A rail-riding greenhouse robot has a boxy cover, and this is its long side wall. One shape must serve left and right. Sizes are from the middle of the cover's top edge.
- The deck above is 1.5 mm steel sheet, flat to 385 mm either way, then falling at 30 degrees. End walls close the cover at 525 mm. The cover ends 215 mm below its top.
- A battery 160 mm wide and 105 mm high passes through, centred 185 mm to one side, 45 to 150 mm down. Hands must also reach fuses and plugs up to 290 mm either way. A flat hatch closes the way in, with six M5 screws 12 mm outside the opening's edge.
- Two recessed handles sit at 440 mm either way, 130 mm down: body 100 x 40 mm, M5 screws 120 mm apart. Each lifts 260 N.
- Condensing damp; people brush past the lower edge.
- 100 a year.

The wall has to follow the deck's profile, let a battery out and still carry two handles. I cut it from 1.5 mm DC01, the deck's gauge, so that the seams weld evenly, and powder coat it after welding.

The top edge runs 1.5 mm under the deck's face and drops at 30 degrees with it. The opening is 670 x 126 mm, centred 94 mm down. That clears the battery on either hand and leaves 29.5 mm of wall above it. Such a long opening weakens the panel, so the foot is folded inward into a 23 mm lip, which stiffens the lower edge and turns the raw edge away from legs.

The handle openings are 101 x 41 mm, half a millimetre clear all round. Ten 6.4 mm holes take M5 clinch nuts, six for the hatch and four for the handles, because 1.5 mm sheet is too thin to tap. Long edges are broken by 0.3 mm.

The part in build123d (millimetres):

```python
"""Cover side."""

import math
from functools import cache
from build123d import *

DECK_L = 770
COVER_H = 215
SHEET = 1.5
NOSE_L = 140
NOSE_ANGLE = 30
HATCH_WAY, HATCH_LAP, HATCH_Z = (670, 126), 24, -94  # one in each side, for battery, fuses and plugs
SIDE_LIP = 20  # folded in along the foot of each side
HANDLE_WAY, HANDLE_SCREW, HANDLE_Y, HANDLE_Z = (100, 40), 60, 440, -130  # two in each side
CLINCH = {3: (4.2, 6.3, 1.5), 4: (5.4, 7.9, 2), 5: (6.4, 8.7, 2)}  # hole, body, height
CLINCH_HOLE = CLINCH[5][0]
EDGE_BREAK, LONG_EDGE = 0.3, 21  # the long cut edges of panels are brushed before coating
UP = (0, 0, 1)
STANDING = (Align.CENTER, Align.CENTER, Align.MIN)
CUT = Mode.SUBTRACT
BOTH = (-1, 1)


def sin(a):
    return math.sin(math.radians(a))


def cos(a):
    return math.cos(math.radians(a))


def tan(a):
    return math.tan(math.radians(a))


def rod(d, z0, z1, at=((0, 0),), mode=Mode.ADD):
    with Locations(*[(x, y, z0) for x, y in at]):
        Cylinder(d / 2, z1 - z0, align=STANDING, mode=mode)


def slab(w, l, z0, z1, at=((0, 0),), r=0, mode=Mode.ADD):
    with BuildSketch(Plane.XY.offset(z0)) as outline:
        with Locations(*at):
            RectangleRounded(w, l, r) if r else Rectangle(w, l)
    extrude(outline.sketch, z1 - z0, mode=mode)


def panel(plane, t, *outline):
    """A flat of sheet metal on the plane."""
    with BuildSketch(plane) as flat:
        with BuildLine():
            Polyline(*outline, close=True)
        make_face()
    extrude(flat.sketch, t, dir=plane.z_dir)


def leg(plane, t, w, l, end=None, x=0):
    panel(plane, t, (x - w / 2, 0), (x + w / 2, 0), (x + (end or w) / 2, l), (x - (end or w) / 2, l))


def fold(plane, t, w, y, angle, r=None, x=0):
    """A bend of width w that starts at y on the plane; gives the plane of the next flat."""
    pivot = plane.from_local_coords((0, y, t + (r or t) if angle > 0 else -(r or t)))
    with BuildSketch(Plane(plane.from_local_coords((x, y, t / 2)), plane.x_dir, plane.y_dir)) as section:
        Rectangle(w, t)
    revolve(section.sketch, Axis(pivot, plane.x_dir * math.copysign(1, angle)), abs(angle))
    hinge = Axis(pivot, plane.x_dir)
    return Plane(pivot + (plane.from_local_coords((0, y, 0)) - pivot).rotate(hinge, angle), plane.x_dir, plane.z_dir.rotate(hinge, angle))


def break_edges(sheet, size):
    """Chamfers the long cut edges on both faces; with a size of 0 the piece stays as it leaves laser and brake."""
    if size:
        normals = {}
        for face in sheet.faces():
            for edge in face.edges():
                normals.setdefault(edge, []).append(face.normal_at(edge @ 0.5))
        chamfer([edge for edge, sides in normals.items() if sides[0].get_angle(sides[-1]) > 45 and edge.length > LONG_EDGE and not edge.is_closed], size)


def toward(angle, z=0):
    """A level plane whose y is turned by the angle."""
    return Plane((0, 0, z), (cos(angle), sin(angle), 0), UP)


HATCH_SCREWS = [(i * (HATCH_WAY[0] + HATCH_LAP) / 2, HATCH_Z + j * (HATCH_WAY[1] + HATCH_LAP) / 2) for j in BOTH for i in (-1, 0, 1)]
HANDLES = [(s * HANDLE_Y, HANDLE_Z) for s in BOTH]
HANDLE_SCREWS = [(y + s * HANDLE_SCREW, z) for y, z in HANDLES for s in BOTH]


@cache
def make_cover_side(edge_break=EDGE_BREAK):
    crease, end = DECK_L / 2 - SHEET * tan(NOSE_ANGLE / 2), DECK_L / 2 + NOSE_L - SHEET
    low, foot = -SHEET - (end - crease) * tan(NOSE_ANGLE), COVER_H - 2 * SHEET
    with BuildPart() as side:
        with BuildSketch() as outline:
            Polygon((-end, -foot), (end, -foot), (end, low), (crease, -SHEET), (-crease, -SHEET), (-end, low), align=None)
            fillet(outline.vertices().group_by(Axis.Y)[-1], 2 * SHEET)
        extrude(amount=SHEET)
        leg(fold(toward(180), SHEET, 2 * end, foot, -90), SHEET, 2 * end, SIDE_LIP)
        slab(*HATCH_WAY, 0, SHEET, [(0, HATCH_Z)], 10, CUT)
        slab(*[side + 1 for side in HANDLE_WAY], 0, SHEET, HANDLES, 6, CUT)
        rod(CLINCH_HOLE, 0, SHEET, HATCH_SCREWS + HANDLE_SCREWS, CUT)
        break_edges(side, edge_break)
    return side.part


result = make_cover_side()
```
